This part carries the power electronics at one end of a field rover. Two a year. Datum: centreline (x) and the end wall's inside face (y, inward).

- Rests on four rubber mounts with M4 threads at (±138, 141) and (±25, 16).
- Side walls at x = ±182, but the opening above, through which the tray is lowered, is only 301.4 mm wide between the heads of the frame's screws (x = ±150.7); batteries from y = 162.
- A breaker on the wall reaches to y = 35 between x = -141 and -121, at the tray's own height; its cables need 25 mm more.
- Motor leads rise from below near (48, 39).
- Units, with M4 screw spacing: contactor 40 x 40 (52), fuse block 38 x 48 (60), controller 80 x 66 (66 x 54), converters 56 x 44 (68) and 30 x 26 (42), fuse holder 32 x 16 (44), battery guard 44 x 28 (56). Circuit board 112 x 88, M3 on 102 x 78, raised 6 mm.
- Under 1 kg in all, with bumps.
- Wired on the bench, then lowered in; units must be replaceable from above.

It is a flat carrier with many holes, so I laser-cut it from 2 mm 5052 and make one bend. The plate is 300 mm wide and 147 mm deep. A 12 mm lip turned up along the battery side stiffens the long edge between the two outer mounts.

Once the tray is in, nobody reaches its underside. So every unit screws into press-in M4 nuts, in 5.4 mm holes, and the board stands on four pressed-in standoffs, in 4.2 mm holes. The mounts' screws also go in from above.

The breaker stands in the way of one corner, which is cut out by 38 x 55 mm. The notch ends at y = 63, 28 mm behind the breaker, so its cables can turn. A 26 mm hole at (48, 39) takes a grommet for the motor leads, which would otherwise chafe on a cut edge as the tray moves on its rubber.

The part in build123d (millimetres):

```python
"""Power tray. z = 0 is its underside, and y = 0 the lip's outer face, 155 mm from the end wall, which lies toward -y.
The places in the constants count y from the rover's middle instead, 261 mm from that wall; this tray's end is -1."""

from build123d import *

SIDES = (-1, 1)
CLEAR = {3: 3.4, 4: 4.5, 5: 5.5, 6: 6.6}  # clearance holes, ISO 273
CLINCH_HOLE, STANDOFF_HOLE = 5.4, 4.2
THIN, THIN_R = 2, 2
LIP = 12
INNER_BUFFER = (138, 120)
OUTER_BUFFER = (25, 245)
TRAY_W = 300
TRAY_Y = 106
TRAY_L = 147
TRAY_NOTCH = (38, 55)
TRAY_HOLE = 26
TRAY_WINDOW = (110, 70)  # only in the tray at the rover's other end, which carries a computer; not cut here
TRAY_PASS = {-1: (48, -222), 1: (90, 222)}
BUFFERS = {end: [(sx * x, end * y) for x, y in (INNER_BUFFER, OUTER_BUFFER) for sx in SIDES] for end in SIDES}
COMPUTER_FEET = [(sx * 76, sy * 35) for sx in SIDES for sy in SIDES]
CONTROLLER_FEET = [(sx * 33, sy * 27) for sx in SIDES for sy in SIDES]
CONTACTOR_FEET = [(0, s * 26) for s in SIDES]
FUSE_FEET = [(0, s * 30) for s in SIDES]
BRANCH_FUSE_FEET = [(s * 22, 0) for s in SIDES]
GUARD_FEET = [(s * 28, 0) for s in SIDES]
CONVERTER_12_FEET = [(s * 34, 0) for s in SIDES]
CONVERTER_5_FEET = [(s * 21, 0) for s in SIDES]
TRAY_UNITS = {
    -1: {"Contactor": ((-112, -162), CONTACTOR_FEET), "Main fuse": ((-71, -160), FUSE_FEET), "Controller": ((105, -162), CONTROLLER_FEET),
         "Converter 12 V": ((108, -228), CONVERTER_12_FEET), "Converter 5 V": ((0, -220), CONVERTER_5_FEET),
         "Branch fuse": ((-97, -118), BRANCH_FUSE_FEET), "Battery guard": ((-73, -220), GUARD_FEET)},
    1: {"Computer": ((-25, 178), COMPUTER_FEET), "Controller": ((105, 162), CONTROLLER_FEET)},
}
BOARD_AT = (6, -157)
BOARD_HOLES = [(sx * 51, sy * 39) for sx in SIDES for sy in SIDES]


def folded(plane, face, thickness, radius):
    """The section of a bent sheet; the metal lies to the left of the line along one face."""
    line = [Vector(p) for p in face]
    lefts = [Vector(0, 0, 1).cross(b - a).normalized() for a, b in zip(line, line[1:])]
    pairs = list(zip([lefts[0], *lefts], [*lefts, lefts[-1]]))
    back = [p + (a + b) * (thickness / (1 + a.dot(b))) for p, (a, b) in zip(line, pairs)]
    with BuildSketch(plane) as section:
        Polygon(*[(p.X, p.Y) for p in line + back[::-1]], align=None)
        for p, q, (a, b) in list(zip(line, back, pairs))[1:-1]:
            outer, inner = (p, q) if a.cross(b).Z > 0 else (q, p)
            fillet(section.vertices().sort_by_distance(outer)[0], radius + thickness)
            fillet(section.vertices().sort_by_distance(inner)[0], radius)
    return section.sketch


def feet_of(units):
    return [(x + u, y + v) for (x, y), feet in units.values() for u, v in feet]


def tray_fold(end):
    return [(0, LIP), (0, 0), (end * TRAY_L, 0)][::end]


def tray_openings(end):
    """All that is cut from a tray's floor, with y from its lip."""
    holes = [(CLEAR[4], at) for at in BUFFERS[end]] + [(CLINCH_HOLE, at) for at in feet_of(TRAY_UNITS[end])] + [(TRAY_HOLE, TRAY_PASS[end])]
    if end < 0:
        holes += [(STANDOFF_HOLE, (BOARD_AT[0] + x, BOARD_AT[1] + y)) for x, y in BOARD_HOLES]
    with BuildSketch() as openings:
        for d, (x, y) in holes:
            with Locations((x, y - end * TRAY_Y)):
                Circle(d / 2)
        if end < 0:  # room behind the breaker
            with Locations((-TRAY_W / 2, -TRAY_L)):
                RectangleRounded(2 * TRAY_NOTCH[0], 2 * TRAY_NOTCH[1], 5)
        else:
            x, y = TRAY_UNITS[end]["Computer"][0]
            with Locations((x, y - TRAY_Y)):
                RectangleRounded(*TRAY_WINDOW, 10)
    return openings.sketch


end = -1

with BuildPart() as plate:
    extrude(folded(Plane.YZ, tray_fold(end), THIN, THIN_R), TRAY_W / 2, both=True)
    extrude(tray_openings(end), THIN, mode=Mode.SUBTRACT)

result = plate.part
```
